A 16 mm air cylinder needs a piston that carries five small parts and never lets metal touch its thinly anodised barrel. Positions are from the face that bears on a flat collar on the rod.

- Rod: a 5.97 mm spigot to 3.7 mm, then an M5 thread from 5.3 to 11.9 mm. Clamping force 1,200 N.
- O-ring 5.5 x 1.5 on the spigot, at the bearing face.
- Ring magnet 15 x 11 x 3, glued on behind the collar. It is brittle and must not be clamped.
- Split guide ring, 15.9 mm outside, 14 mm inside, 2.3 mm wide.
- Two-way seal for a 16 mm bore, 11 mm groove floor, 2.4 mm wide.
- Buffer at the back, snapped on: 8.5 mm hole in a 0.8 mm bead, then a 9.7 mm hole.

Stopping load 650 N. 10,000 a year.

Everything that must run true is cut in one chucking from 6061-T6 bar. The front steps grow towards the back, so the guide ring and then the magnet slide on from the front.

First comes a hub 10.8 mm across and 3.2 mm long. It is 0.2 mm longer than the magnet, so the 1,200 N passes the magnet by. Inside it, a pocket 8.3 mm across and 2 mm deep squeezes the O-ring 22 % on the spigot.

A 14 mm step, 2.5 mm wide, takes the guide ring, which the magnet then shuts in. The 15.4 mm lands stay 0.25 mm off the barrel even when the ring rests on one side. The seal groove is 2.9 mm wide, with a 1 mm land on each side.

At the back, an 8.5 mm neck and a 9.5 mm barb hold the buffer. The M5 thread runs out through this collar, so the rod has about 6 mm of engagement in a piston only 11.9 mm long.

CAD program (build123d, mm):

```python
"""Piston. From z = 0: magnet hub, guide ring step, seal groove, buffer collar."""

from build123d import *

LEAD = 0.3  # lead-in chamfers
SPIGOT_D = 6
PISTON_M = 5
PISTON_D, LAND_W = 15.4, 1
PILOT_DEPTH = 4
JOINT_D = 8.3
JOINT_DEPTH = 2
MAGNET_ID = 11
MAGNET_T = 3
MAGNET_PLAY = 0.2
GUIDE_ID = 14
GUIDE_STEP_D, GUIDE_STEP_W = GUIDE_ID, 2.5  # the split ring springs shut on it, and has 0.1 of play in the barrel
SEAL_GROOVE_D = 11
SEAL_GROOVE_W = 2.9
NECK_D, NECK_W, BARB_D, BARB_W = 8.5, 0.8, 9.5, 0.5  # collar that a buffer snaps over
HUB_D, HUB_L = MAGNET_ID - MAGNET_PLAY, MAGNET_T + MAGNET_PLAY
COLLAR_H = NECK_W + BARB_W
SEAL_GROOVE_AT = HUB_L + GUIDE_STEP_W + LAND_W
PISTON_BACK = SEAL_GROOVE_AT + SEAL_GROOVE_W + LAND_W
PISTON_L = PISTON_BACK + COLLAR_H


def half_section(*corners):
    """The face to revolve about Z, through (diameter, z) corners."""
    with BuildSketch(Plane.XZ) as half:
        with BuildLine():
            Polyline(*[(d / 2, z) for d, z in corners], close=True)
        make_face()
    return half.sketch


def circles(builder, *places):
    """The round edges of a turned piece at these (diameter, z)."""
    return [e for e in builder.edges().filter_by(GeomType.CIRCLE) if any(abs(2 * e.radius - d) + abs(e.arc_center.Z - z) < 1e-4 for d, z in places)]


step_end, groove_end = HUB_L + GUIDE_STEP_W, SEAL_GROOVE_AT + SEAL_GROOVE_W
with BuildPart() as piston:
    revolve(half_section((JOINT_D, 0), (HUB_D, 0), (HUB_D, HUB_L), (GUIDE_STEP_D, HUB_L), (GUIDE_STEP_D, step_end), (PISTON_D, step_end), (PISTON_D, SEAL_GROOVE_AT),
                         (SEAL_GROOVE_D, SEAL_GROOVE_AT), (SEAL_GROOVE_D, groove_end), (PISTON_D, groove_end), (PISTON_D, PISTON_BACK), (NECK_D, PISTON_BACK),
                         (NECK_D, PISTON_BACK + NECK_W), (BARB_D, PISTON_BACK + NECK_W), (BARB_D, PISTON_L), (PISTON_M, PISTON_L), (PISTON_M, PILOT_DEPTH),
                         (SPIGOT_D, PILOT_DEPTH), (SPIGOT_D, JOINT_DEPTH), (JOINT_D, JOINT_DEPTH)), Axis.Z)
    chamfer(circles(piston, (HUB_D, 0), (GUIDE_STEP_D, HUB_L), (PISTON_D, PISTON_BACK), (BARB_D, PISTON_L), (JOINT_D, 0), (SPIGOT_D, JOINT_DEPTH)), LEAD)

result = piston.part
```
